Design the wheel that turns an air jet into torque in a dental handpiece. It is pressed on a hardened stainless spindle's seat, 3.512 to 3.515 mm in diameter, against a 4.7 mm shoulder. The rear bearing's front face lies 3.15 mm behind that shoulder; only its inner ring, 4.1 mm outside, may be touched.

The jet is 1.2 mm across. Its line lies 1.5 mm behind the shoulder and 3.6 mm from the axis, and it drives the wheel clockwise seen from the rear, with 1.5 N mm at stall and up to 400,000 rpm. The chamber's bore is 8.8 mm. The wheel must be light and keep its fit through steam at 134 °C. Yearly need: 10,000.

The jet spans radii of 3.0 to 4.2 mm, so the pockets do too: flat floors 3.0 mm from the axis and an outside of 8.4 mm. Eight pockets leave eight vanes. Each vane's face has two scoops of 0.8 mm radius, 0.3 mm deep, with a 0.1 mm ridge between them on the jet's line. They split the jet and turn it partly back.

Aluminium 6061-T6 keeps the wheel near 0.23 g. It is turned and reamed, then index-milled on an arbor; one cutter leaves a vane's flat back and the next one's scoops. Anodising follows, with the bore masked.

The wheel is 3 mm wide. A 4 mm hub stands out 0.15 mm behind, so that only the inner ring is touched. The bore is 3.500 to 3.506 mm, which gives at least 0.006 mm of interference. Heating by 114 °C takes 3.5 × 114 × 0.0000133 = 0.0053 mm of it, which leaves under 0.001 mm at the low limits, while the wheel stands still.

The model, in FreeCAD:

```python
"""Impeller. Each pocket leaves the flat back of one vane and the twin scoops of the next.

The origin is the middle of the wheel, and z points to the front: the spindle's shoulder meets the face at z = 1.5.
"""

import FreeCAD as App
import Part
from FreeCAD import Vector

EDGE = 0.05
HUB_D, HUB_L = 4, 0.15  # the hub bears on the rear bearing's inner ring only
WHEEL_D, WHEEL_W, WHEEL_CHAMFER = 8.4, 3, 0.3
WHEEL_BORE = 3.5
VANES = 8
BACK_AT, FACE_AT = 3, 0.4  # from the axis to a vane's flat back, and to the face of the next
SCOOP_D, SCOOP_DEPTH, SCOOP_PITCH = 1.6, 0.3, 1.35
SCOOP_AT = FACE_AT - SCOOP_DEPTH + SCOOP_D / 2

pocket = Part.makeBox(
    WHEEL_D / 2, WHEEL_D / 2, WHEEL_D, Vector(BACK_AT, -FACE_AT - WHEEL_D / 2, -WHEEL_D / 2)
)
scoops = [
    Part.makeCylinder(SCOOP_D / 2, WHEEL_D / 2, Vector(BACK_AT, -SCOOP_AT, z), Vector(1, 0, 0))
    for z in (-SCOOP_PITCH / 2, SCOOP_PITCH / 2)
]
pocket = pocket.multiFuse(scoops).removeSplitter()

front, back = WHEEL_W / 2, -WHEEL_W / 2
hub_end = back - HUB_L
profile = [
    (WHEEL_BORE / 2 + EDGE, hub_end),
    (WHEEL_BORE / 2, hub_end + EDGE),
    (WHEEL_BORE / 2, front - EDGE),
    (WHEEL_BORE / 2 + EDGE, front),
    (WHEEL_D / 2 - WHEEL_CHAMFER, front),
    (WHEEL_D / 2, front - WHEEL_CHAMFER),
    (WHEEL_D / 2, back + WHEEL_CHAMFER),
    (WHEEL_D / 2 - WHEEL_CHAMFER, back),
    (HUB_D / 2, back),
    (HUB_D / 2, hub_end),
]
points = [Vector(r, 0, z) for r, z in profile]
face = Part.Face(Part.makePolygon(points + points[:1]))
p = face.revolve(Vector(0, 0, 0), Vector(0, 0, 1), 360)
for i in range(VANES):
    p = p.cut(pocket.rotated(Vector(0, 0, 0), Vector(0, 0, 1), i * 360 / VANES))

result = p.removeSplitter()
Part.show(result)
```
